This plate carries the battery of a small racing quadcopter, above its circuit boards. Sizes in mm from the point midway between the four motors, x forward.
- Rests on four 5 mm posts, tapped M3, at (-23, ±14.7) and (36, ±15.7). A spacer 5 mm across stands on it over each front post.
- Propellers of 101.6 mm turn at its level about (±51.7, ±67.4).
- A camera 26 wide reaches back to x = 29.1, and passes between the front posts.
- Two upright walls, 1.5 thick and centred on y = ±14, start at x = 39.3 and pass its level.
- Battery: 150 g at up to 6 g, held by a 20 mm strap.
- At the tail: two SMA aerial sockets, and a battery lead that must be held.
- A crash may put 50 N on a rear corner.
- Used outdoors in the wet, next to live wiring. 3,000 a year.

The outline is what the propellers, the camera and the walls leave. The middle stops at x = 28.7, and two ears run forward past the camera to the front posts, and end 0.3 mm short of the walls. Their inner edges are flush with the posts, and their outer corners are cut back to clear the propellers by 0.8 mm.

I rout it from 1.6 mm FR4, which insulates and stands water. The battery's 0.15 × 9.81 × 6 = 8.8 N gives at most 16 MPa between the posts. Slots 24 mm long take the strap. The rail outside each is only 1.5 mm wide: a 50 N sideways tug gives 50 × 22.2 / 12 / (1.6 × 1.5² / 6) = 154 MPa.

The tail has 7 mm aerial holes and a 4 mm fork for the lead, whose hold is to be tested. Only about 2 mm of sheet remains on each side of an aerial hole. I expect it to hold 50 N with little to spare, so that corner is to be tested. Five windows save mass.

CAD program (build123d, mm):

```python
"""Deck."""

from build123d import *

DECK_T = 1.6
SHEET_T = 1.5  # width of the two mount slots
RELIEF_D = 1.2  # at the corners of the mount slots
M3_CLEAR = 3.2
MIDDLE_POST = (36, 15.7)  # the deck's front pair: a 26 mm camera passes between the two, and a 4 inch propeller 0.8 outside each
REAR_POST = (-23, 14.7)
POST_D = 5
BODY_Y = 18.6
WINDOW_R = 2
MOUNT_Y, MOUNT_SLOT_L = 17.6, 9.5  # the mount slots stay empty
TOP_Y = 21.4  # widest line of the deck
EAR_Y = MIDDLE_POST[1] - POST_D / 2  # the ears' inner edges are flush with the front posts
DECK_FRONT_X = 28.7
DECK_CORNERS = [
    (-43.7, 2, 1.8), (-53.3, 2, 2), (-55.3, 4, 2), (-59.3, 4, 1),  # fork for the battery lead
    (-59.3, 7, 2), (-47, 16, 4), (-29.5, 16, 8), (-22.5, BODY_Y, 8), (5.5, BODY_Y, 8), (13.5, TOP_Y, 6), (24.3, TOP_Y, 1.5),
    (25.5, 20.2, 1.5), (29.5, 20.2, 5), (39, 17.4, 2),  # the ear's outer corner is cut back flush with its post, out of the propeller's disc
    (39, EAR_Y, 2), (DECK_FRONT_X, EAR_Y, 1),
]
DECK_NOTCH_AT, DECK_NOTCH_D = (DECK_FRONT_X, 5.5), 3  # in the front edge
DECK_WINDOW_L = 14
DECK_WINDOWS = {6.5: [-36, -18.8], 8: [-7.8, 7.8, 19.5]}  # width: x of each
AERIAL_HOLE, AERIAL_HOLE_D = (-49, 7.5), 7  # passes an SMA socket
STRAP_SLOT, STRAP_SLOT_L, STRAP_SLOT_W = (-7.5, 16.2), 24, 1.8
TIE_SLOT, TIE_SLOT_L, TIE_SLOT_W = (26.3, 14), 3, 1.5
DECK_MOUNT_SLOT = (18, MOUNT_Y)


def pair(*points):
    """Each point and its mirror image on the right side."""
    return [(x, side * y) for x, y in points for side in (1, -1)]


def symmetric(corners):
    """A shape symmetric about X, from the corners of its left half."""
    corners = corners + [(x, -y, r) for x, y, r in reversed(corners) if y]
    with BuildSketch() as shape:
        Polygon(*[(x, y) for x, y, r in reversed(corners)], align=None)
        for x, y, r in corners:
            if r:
                fillet(shape.vertices().sort_by_distance((x, y, 0))[0], r)
    return shape.sketch


def tab_slot(length, width=SHEET_T):
    """A slot along X, relieved at its four corners."""
    with BuildSketch() as slot:
        Rectangle(length, width)
        with GridLocations(length - RELIEF_D, width, 2, 2):
            Circle(RELIEF_D / 2)
    return slot.sketch


with BuildPart() as deck:
    with BuildSketch():
        add(symmetric(DECK_CORNERS))
        with Locations(*pair(DECK_NOTCH_AT)):
            Circle(DECK_NOTCH_D / 2, mode=Mode.SUBTRACT)
    extrude(amount=DECK_T)
    # Windows and slots
    with BuildSketch():
        for width, places in DECK_WINDOWS.items():
            with Locations(*[(x, 0) for x in places]):
                RectangleRounded(width, DECK_WINDOW_L, WINDOW_R)
        with Locations(*pair(STRAP_SLOT)):
            SlotOverall(STRAP_SLOT_L, STRAP_SLOT_W)
        with Locations(*pair(TIE_SLOT)):
            SlotOverall(TIE_SLOT_L, TIE_SLOT_W)
        with Locations(*pair(DECK_MOUNT_SLOT)):
            add(tab_slot(MOUNT_SLOT_L))
    extrude(amount=DECK_T, mode=Mode.SUBTRACT)
    with Locations(*pair(AERIAL_HOLE)):
        Hole(AERIAL_HOLE_D / 2)
    with Locations((0, 0), *pair(MIDDLE_POST, REAR_POST)):
        Hole(M3_CLEAR / 2)

result = deck.part
```
